The floor of a 40 kg benchtop dispensing robot, carrying 15 kg more, keeps the frame parts on it true to a few hundredths of a millimetre. Measure x from the centreline and y from the front: a bed has M5 threads at x ±52.5, y 35, 135, 230, 320, 415, 515, and 4 mm dowels at x 52.5, y 80, 470; two arms have M5 threads at x ±98, ±163, ±228, y 446.5, 538.5, and dowels at x ±83, ±243, y 446.5; all dowels stand out 4 mm. From below, a 56 mm square motor at x -13, y 513 must come out, an adjuster screw at y 80 be turned, and a 186 x 364 tray centred at x -155, y 250 lift its 61 mm high drives inside; a supply with M4 threads on 50 x 150 sits at x 160, y 260. The casing has M4 nuts at x ±253.5, y 110, 390, and leaves 529 mm of width and y 3 to 545. M4 screws also hold these to the floor: the tray at x -242, -68, y 90, 250, 410; covers below motor and adjuster at x ±52.5, y 15, 95, 455, 535; earth wires at x 238, y 405 and x 226, y 385; cable rings at x -247.5, y 245 and x 90, y 391.5. 600 a year.

Flatness and hole position decide this part. It is 8 mm 6061-T6: the laser cuts outline and windows, then both sides are faced, since bed and arms take their level from it.

The outline is 528 x 541.5 mm. A 162 x 340 window leaves the tray a 12 mm border to seat on. Two 88 mm wide openings give access to motor and adjuster. They lie between the bed's screw rows, and the rear one runs out through the edge.

Bed and arms are held from below through twenty-four 5.5 mm holes. Each dowel pair meets one reamed hole and one slot, so spacing errors don't jam it. These are 5.5 mm deep and blind: 2.5 mm of floor keeps a loose dowel in. The full 8 mm is threaded M5 for four feet near the corners. With the windows out, the plate weighs about 4.7 kg.

The model, in CadQuery:

```python
"""Base plate."""

import cadquery as cq

CLEARANCE = {4: 4.5, 5: 5.5}
DOWEL_D = 4
DOWEL_L, DOWEL_IN, DOWEL_ROOM, DOWEL_LEAD = 10, 6, 1.5, 0.3  # ISO 2338 m6: two locate each joint between table and tool
DOWEL_PLAY = 0.02
DOWEL_SLOT = 1.5
SHEET = 1.5
FEET = [(way * x, y) for way in (-1, 1) for x, y in ((250, 55), (246, 508))]
PLATE_T, PLATE_W, PLATE_FRONT, PLATE_REAR = 8, 528, 3.5, 545
SHELL_W = 532
BRACKET_HOLE = 11
BRACKET_YS = (110, 390)
HATCH_W, HATCH_YS = 88, [(20, 100), (465, 560)]  # under the Y adjuster, and under the Y motor out through the plate's edge
HATCH_PITCH = (105, 80)
HATCH_Y = 220
TRAY_AT = (-155, 250)
TRAY_WINDOW = (162, 340)
TRAY_PITCH = (174, 160)
SUPPLY_AT = (160, 260)
SUPPLY_PITCH = (50, 150)
EARTH_AT, BOND_AT = (238, 405), (226, 385)  # the incoming earth's own screw, and the one for supply and rear panel
CABLE_RING_EAR = (-9, -10)
CABLE_RINGS = [cq.Location((-238.5, 255, 0)), cq.Location((80, 400.5, 0), (0, 0, 1), 90)]
SPAN, BRIDGE_Y = 536, 492.5  # between the columns; their middle
ARM_FEET = (65, 92)
ARM_GAP = 1
ARM_FOOT_DOWELS = [(-80, -46), (80, -46)]
H_W = 114
REAR_SCREW_Y = 52.5
BED_Y = 275
BED_FEET = [(x, y) for x in (-240, -140, -45, 45, 140, 240) for y in (-REAR_SCREW_Y, REAR_SCREW_Y)]
BED_DOWELS = [(-195, REAR_SCREW_Y), (195, REAR_SCREW_Y)]
ARM_L = (SPAN - H_W) / 2 - ARM_GAP
ARM_X = (SPAN - ARM_L) / 2


def grid(pitch, count=(2, 2), about=(0, 0)):
    return [(about[0] + pitch[0] * (i - (count[0] - 1) / 2), about[1] + pitch[1] * (j - (count[1] - 1) / 2)) for i in range(count[0]) for j in range(count[1])]


def shifted(points, dx, dy):
    return [(x + dx, y + dy) for x, y in points]


def rounded_plate(width, length, radius, at):
    """A block as thick as the plate, with rounded corners."""
    block = cq.Workplane("XY").box(width, length, PLATE_T, centered=(True, True, False))
    return block.edges("|Z").fillet(radius).translate((*at, 0))


ARM_FEET_AT = [p for x in (-ARM_X, ARM_X) for p in grid(ARM_FEET, (3, 2), (x, BRIDGE_Y))]
HATCHES = [(0, BED_Y + way * HATCH_Y) for way in (-1, 1)]
PLATE_FRAME_HOLES = [(y, BED_Y - x) for x, y in BED_FEET] + ARM_FEET_AT
PLATE_SHELL_HOLES = [(way * (SHELL_W / 2 - SHEET - BRACKET_HOLE), y) for way in (-1, 1) for y in BRACKET_YS]
PLATE_SUPPLY_HOLES = grid(SUPPLY_PITCH, about=SUPPLY_AT)
TRAY_HOLES = grid(TRAY_PITCH, (2, 3), TRAY_AT)
HATCH_HOLES = [p for at in HATCHES for p in grid(HATCH_PITCH, about=at)]
CABLE_RING_HOLES = [(ring * cq.Location((*CABLE_RING_EAR, 0))).toTuple()[0][:2] for ring in CABLE_RINGS]
# What goes over two dowels: a reamed hole, and a slot that points at it.
BED_REGISTER = [(y, BED_Y - x) for x, y in BED_DOWELS]
ARM_REGISTERS = [shifted(ARM_FOOT_DOWELS, x, BRIDGE_Y) for x in (-ARM_X, ARM_X)]
REGISTER_D = DOWEL_D + DOWEL_PLAY
REGISTER_DEPTH = DOWEL_L - DOWEL_IN + DOWEL_ROOM

plate = rounded_plate(PLATE_W, PLATE_REAR - PLATE_FRONT, 2, (0, (PLATE_FRONT + PLATE_REAR) / 2))
plate = plate.cut(rounded_plate(*TRAY_WINDOW, 6, TRAY_AT))
for front, rear in HATCH_YS:
    plate = plate.cut(rounded_plate(HATCH_W, rear - front, 6, (0, (front + rear) / 2)))

result = (
    plate.faces(">Z").workplane(origin=(0, 0, 0))
    # clearance holes
    .pushPoints(PLATE_FRAME_HOLES).hole(CLEARANCE[5])
    .pushPoints(PLATE_SHELL_HOLES + PLATE_SUPPLY_HOLES).hole(CLEARANCE[4])
    # threads
    .pushPoints(FEET).hole(5)
    .pushPoints(TRAY_HOLES + HATCH_HOLES + [EARTH_AT, BOND_AT] + CABLE_RING_HOLES).hole(4)
    # registers
    .pushPoints([hole for hole, far in [BED_REGISTER, *ARM_REGISTERS]])
    .cskHole(REGISTER_D, DOWEL_D + 2 * DOWEL_LEAD, 90, depth=REGISTER_DEPTH)
    .pushPoints([BED_REGISTER[1]])
    .slot2D(DOWEL_SLOT + REGISTER_D, REGISTER_D, 90).cutBlind(-REGISTER_DEPTH)
    .pushPoints([far for hole, far in ARM_REGISTERS])
    .slot2D(DOWEL_SLOT + REGISTER_D, REGISTER_D).cutBlind(-REGISTER_DEPTH)
)
```
